A pallet is pulled down onto its chuck by this stud, with 3.8 kN, every time a part is changed. We build 125 a year.

Measure downward from the face in the pallet against which the stud's top seats. The pallet has an 18 mm bore there, 4.5 mm deep, and an M10 screw comes through from above and enters 10 mm. Below, the stud drops into a sleeve with an 18.4 mm bore and must float in it, because the pallet is centred elsewhere.

Six pins, equally spaced with their axes at 24 mm, close in on the stud. Each has a 90° conical nose with a 3 mm flat tip. Locked, the tips stand 7.2 mm from the stud's axis; released, 9.1 mm. They must pull on the stud's flank and never bottom. A piston can rise to 31 mm below the datum. Oil and fine chips are present.

The pins press hard on a narrow line, about 3,800 / 6 x √2 = 900 N each, so the surface must be hard and the core tough. I turn the stud from 16MnCr5, case-harden it and grind the flank.

The flank slopes at 45° to lie along the pins' noses. Above it the neck is 13 mm across, which leaves 0.7 mm in front of each tip, so the pins load only the flank. The pull gives 3,800 / 133 = 29 MPa in that neck.

The body is 17.96 mm across: close in the pallet, and with 0.22 mm all round in the sleeve. Its lower end tapers to 15 mm to find the bore. The stud is 30 mm long and stays 1 mm clear of the raised piston. The M10 thread is 13 mm deep, and its core hole stops at 17.5 mm, just above where the neck begins, so the neck stays solid.

The model, in build123d:

```python
"""Draw stud. z points up; the pallet's face, from which the brief measures downward, lies at z = 38."""

from build123d import *

CUT = Mode.SUBTRACT
UP = (0, 0, 1)
PITCH = {2: 0.4, 3: 0.5, 4: 0.7, 5: 0.8, 6: 1, 8: 1.25, 10: 1.5, 12: 1.75, 20: 2.5}
CHUCK_H = 33
SLEEVE_END = 8
STUD_D = 18
LOCK_Z = 14
LOCK_TIP_R = 7.2
LOCK_TIP_D = 3
HANG = (Align.CENTER, Align.CENTER, Align.MAX)


def outline(points, radius=0, corners=None):
    """A polygon, with all its corners rounded, or those of the given numbers."""
    with BuildSketch() as sketch:
        Polygon(*points, align=None)
        if radius:
            spots = [Vector(points[k]) for k in corners or range(len(points))]
            fillet([v for v in sketch.vertices() if any((Vector(v) - p).length < 1e-6 for p in spots)], radius)
    return sketch.sketch


def turned(profile, mode=Mode.ADD):
    """Revolves a closed list of (diameter, z) about z."""
    revolve(Plane.XZ * outline([(d / 2, z) for d, z in profile]), Axis.Z, mode=mode)


def at(points, way):
    return Locations(*[Plane(p, z_dir=way) for p in points])


def drill(points, way, d, depth, rise=0):
    """Holes from points on a face that looks along way; rise clears what stands over them."""
    with at(points, way), Locations((0, 0, rise)):
        Cylinder(d / 2, depth + rise, align=HANG, mode=CUT)


def tap(points, way, m, depth):
    """Blind threads, drilled three pitches deeper."""
    drill(points, way, m, depth)
    drill(points, way, round(m - PITCH[m] + 0.01, 1), depth + 3 * PITCH[m])


STUD_SHANK, STUD_ROOT_D, STUD_TOP, STUD_THREAD = STUD_D - 0.04, 13, CHUCK_H + 5, 13  # the pins stay 0.7 off the root
STUD_FLANK = LOCK_Z - LOCK_TIP_D / 2 + LOCK_TIP_R - STUD_ROOT_D / 2  # the ground 45 degree flank on which the pins pull
STUD_SIDE = [(STUD_D - 3, SLEEVE_END), (STUD_SHANK, SLEEVE_END + 1.5), (STUD_SHANK, STUD_FLANK - (STUD_SHANK - STUD_ROOT_D) / 2), (STUD_ROOT_D, STUD_FLANK),
             (STUD_ROOT_D, LOCK_Z + 2.5), (STUD_SHANK, LOCK_Z + 6), (STUD_SHANK, STUD_TOP - 0.5), (STUD_D - 1, STUD_TOP)]

with BuildPart() as stud:
    turned([(0, STUD_SIDE[0][1]), *STUD_SIDE, (0, STUD_TOP)])
    tap([(0, 0, STUD_TOP)], UP, 10, STUD_THREAD)

result = stud.part
```
